Design a bracket that holds a wire guide in front of a steel plate. Zero is the point on the plate's face behind the middle of the guide's seat; x runs along the wire towards the reel.

- The guide is a round barrel of 8.95 mm, parallel to x, with its axis 38 mm off the plate. Its 16 mm head must bear at x 5, and the barrel goes on to x −12.
- It must lock in place, yet come out by hand tool from the front.
- The plate has M4 threads at x 10.5, 6.5 mm above and below the axis.
- Feed rollers come as near as x −11.

If a knot jams, the wire pulls the guide towards the rollers with 80 N. Dry indoor use. Quantity: 500 a year.

The 80 N acts 38 mm off the plate, so this is a short cantilever: a post on a foot, milled in one piece from 6061 flat bar.

The post is 10 mm along the wire, which puts its face at x 5 for the guide's head, and 13 mm high, leaving 2 mm above and below the 9 mm hole at the middle of its length. The 3 mm corner radii thin that to nothing at both faces, where the flat is only 7 mm high, so the guide's head bears in front of the hole and behind it, not above or below. At the foot it sees 80 × 35 = 2,800 N·mm, about 15 N/mm² with its corners rounded. It runs 10 mm past the guide's axis, so an M4 set screw from the front has 5.5 mm of thread before it meets the barrel.

The foot is 3 mm thick and reaches from x −6 to 15. A jammed knot tips it about its roller-side edge, 16.5 mm from the screws: 80 × 38 / 16.5 is 184 N, shared by two M4.

CAD program (build123d, mm):

```python
"""Inlet holder."""

from build123d import *

CLEARANCE = {3: 3.4, 4: 4.5, 5: 5.5, 6: 6.6}
WIRE_Y = -38
INLET_FOOT_T = 3
INLET_POST = (10, 13)
INLET_FRONT = -48
INLET_SCREWS = [(10.5, -6.5), (10.5, 6.5)]
INLET_GUIDE_D = 9
ON = (Align.CENTER, Align.CENTER, Align.MIN)
UNDER = (Align.CENTER, Align.CENTER, Align.MAX)


def across(y):
    """The plane of x and z at this y; it faces the operator."""
    return Plane.XZ.offset(-y)


def beside(x):
    """The plane of y and z at this x; it faces right."""
    return Plane.YZ.offset(x)


def outline(*corners):
    """A face through the corners (u, v) or (u, v, radius)."""
    points = [c[:2] for c in corners]
    if sum(a[0] * b[1] - a[1] * b[0] for a, b in zip(points, points[1:] + points[:1])) < 0:
        points.reverse()
    with BuildSketch(mode=Mode.PRIVATE) as sketch:
        Polygon(*points, align=None)
        for u, v, radius in (c for c in corners if len(c) == 3 and c[2]):
            fillet(sketch.vertices().sort_by_distance((u, v, 0))[0], radius)
    return sketch.sketch


def span(u0, u1, v0, v1, radius=0):
    return outline((u0, v0, radius), (u1, v0, radius), (u1, v1, radius), (u0, v1, radius))


def drill(plane, points, d, depth):
    """Holes into the face that the plane lies on; a negative depth, into a face that looks the other way."""
    with Locations(*[plane.location * Pos(*p) for p in points]):
        Cylinder(d / 2, abs(depth), align=UNDER if depth > 0 else ON, mode=Mode.SUBTRACT)


with BuildPart() as part:
    extrude(across(0) * span(-6, 15, -12, 12, 1.5), INLET_FOOT_T)
    with BuildSketch(across(0)):
        RectangleRounded(*INLET_POST, 3)
    extrude(amount=-INLET_FRONT)
    drill(beside(INLET_POST[0]), [(WIRE_Y, 0)], INLET_GUIDE_D, 2 * INLET_POST[0])
    drill(across(INLET_FRONT), [(0, 0)], 4, WIRE_Y - INLET_FRONT)
    drill(across(-INLET_FOOT_T), INLET_SCREWS, CLEARANCE[4], INLET_FOOT_T)

result = part.part
```
